Two cables run up the outside of a robot's arm, and at three places a plastic clamp holds them clear of the casting; this piece joins clamp and casting. Taking the clamp's centre as datum, the casting offers two M6 threads 38 mm to one side and 30 mm apart, in faces 26 mm across, while the clamp has a 38 × 30 mm foot and two M5 bolts 24 mm apart on the line toward the threads, whose ends reach 11 mm below that foot. About 1 kg of cable shakes at up to 3 g, some 30 N, in coolant spray; at three to a robot, 4,500 are needed a year.

The bolts' ends reach 11 mm below the clamp, so its seat must stand higher than the screwed foot. One strip of sheet with a joggle does this: laser-cut, bent twice by 60°, and painted against coolant.

The rise is 11 mm; with the sheet's own thickness, that leaves about 2 mm under the bolts. The strip is 44 mm wide, to take two M6 screws 30 mm apart with 3.7 mm of edge beside each hole.

30 N at 38 mm is 1.1 Nm. Through the two screw holes, 31 mm of sheet remain, and at 2.28 mm thick the stress is about 43 MPa. Soft DC01 bears that and bends without cracking round an inner radius of 2.5 mm.

The foot is 18 mm long, so that the screw heads clear the bend, and the upper flat runs just past the clamp on both sides. The holes are drilled after bending, so the 38 mm between screws and clamp doesn't depend on how the bend turns out.

The model, in CadQuery:

```python
"""Clamp bracket."""

import math
import cadquery as cq

CLEARANCE = {3: 3.4, 4: 4.5, 5: 5.5, 6: 6.6, 8: 9, 10: 11, 12: 13.5, 16: 18.5}
BRACKET_SPOTS = ((-38, -15), (-38, 15))
BRACKET_T, BRACKET_RISE, BRACKET_BEND, BRACKET_R = 2.28, 11, 60, 2.5
BRACKET_FOOT, BRACKET_KNEE, BRACKET_END, BRACKET_W = -47, -29, 22, 44
CLAMP_SPOTS = ((-12, 0), (12, 0))


def edge_at(x, z):
    return cq.selectors.NearestToPointSelector((x, 0, z))


def make_clamp_bracket():
    t, r, rise = BRACKET_T, BRACKET_R, BRACKET_RISE
    hip, mitre = BRACKET_KNEE + rise / math.tan(math.radians(BRACKET_BEND)), t * math.tan(math.radians(BRACKET_BEND / 2))
    side = [
        (BRACKET_FOOT, 0),
        (BRACKET_KNEE, 0),
        (hip, rise),
        (BRACKET_END, rise),
        (BRACKET_END, rise + t),
        (hip - mitre, rise + t),
        (BRACKET_KNEE - mitre, t),
        (BRACKET_FOOT, t),
    ]
    bracket = cq.Workplane("XZ").polyline(side).close().extrude(BRACKET_W / 2, both=True)
    bracket = bracket.edges(edge_at(BRACKET_KNEE, 0)).fillet(r + t)
    bracket = bracket.edges(edge_at(hip, rise)).fillet(r)
    bracket = bracket.edges(edge_at(hip - mitre, rise + t)).fillet(r + t)
    bracket = bracket.edges(edge_at(BRACKET_KNEE - mitre, t)).fillet(r)
    return (
        bracket.copyWorkplane(cq.Workplane("XY", origin=(0, 0, rise + t)))
        .pushPoints(BRACKET_SPOTS)
        .hole(CLEARANCE[6])
        .pushPoints(CLAMP_SPOTS)
        .hole(CLEARANCE[5])
    )


result = make_clamp_bracket()
```
